- Fixes a gauge's pointer on its shaft at any angle, chosen during calibration.
- Datum: the pointer's rear face, z toward the window.
- Pointer: aluminium, 0.3 mm thick, 2.6 mm hole. It must never turn on the hub.
- Shaft end: tapers 1:16 on the diameter, from 1.16 mm at z = -2.4 to 0.99 mm at z = 0.3.
- Dial face at z = -2.0, with a 3 mm hole round the shaft. Window at z = 3.1.
- Torque: 0.01 N·mm, with shocks when the pointer meets its stop.
- Pressed on from the front by hand tool. It should come off again for a reset.
- 100,000 a year, indoors.

Any angle must be possible, so a key or flat is out. The hub has a bore with the shaft's own 1:16 taper and locks by friction.

The bore is 1.1 mm at its lower end, z = -1.5. The shaft measures 1.103 mm there, so the hub wedges in the last 0.05 mm of its stroke. About 1.8 mm of taper is engaged. I estimate 120 N to press it on, to be tested.

The hub's end sits 0.5 mm above the dial. Its neck is 2 mm across, which leaves 0.45 mm of wall round the widest part of the bore.

The pointer sits on a 2.6 mm seat, between a 4 mm flange in front and a lip staked out to 3.2 mm behind. Brass C260 is ductile enough for that lip, and the hub is cold headed and pierced.

CAD program (build123d, mm):

```python
"""Pointer hub."""

from build123d import *

NOSE_TAPER = 1 / 16
HUB_BORE = 1.1
POINTER_T = 0.3
HUB_D, HUB_FLANGE, HUB_SEAT, HUB_LIP, HUB_LIP_H, HUB_NECK, HUB_L = 4, 0.6, 2.6, 3.2, 0.3, 2, 2.4
UP = (Align.CENTER, Align.CENTER, Align.MIN)
HUB = [(0, POINTER_T + HUB_FLANGE - HUB_L), (HUB_NECK, -HUB_LIP_H), (HUB_LIP, 0), (HUB_SEAT, POINTER_T), (HUB_D, POINTER_T + HUB_FLANGE)]


def stepped(steps):
    with BuildPart() as piece:
        for (_, start), (d, end) in zip(steps, steps[1:]):
            with Locations((0, 0, start)):
                Cylinder(d / 2, end - start, align=UP)
    return piece.part


steps = HUB

with BuildPart() as hub:
    add(stepped(steps))
    with Locations((0, 0, steps[0][1])):
        Cone(HUB_BORE / 2, (HUB_BORE - NOSE_TAPER * HUB_L) / 2, HUB_L, align=UP, mode=Mode.SUBTRACT)

result = hub.part
```
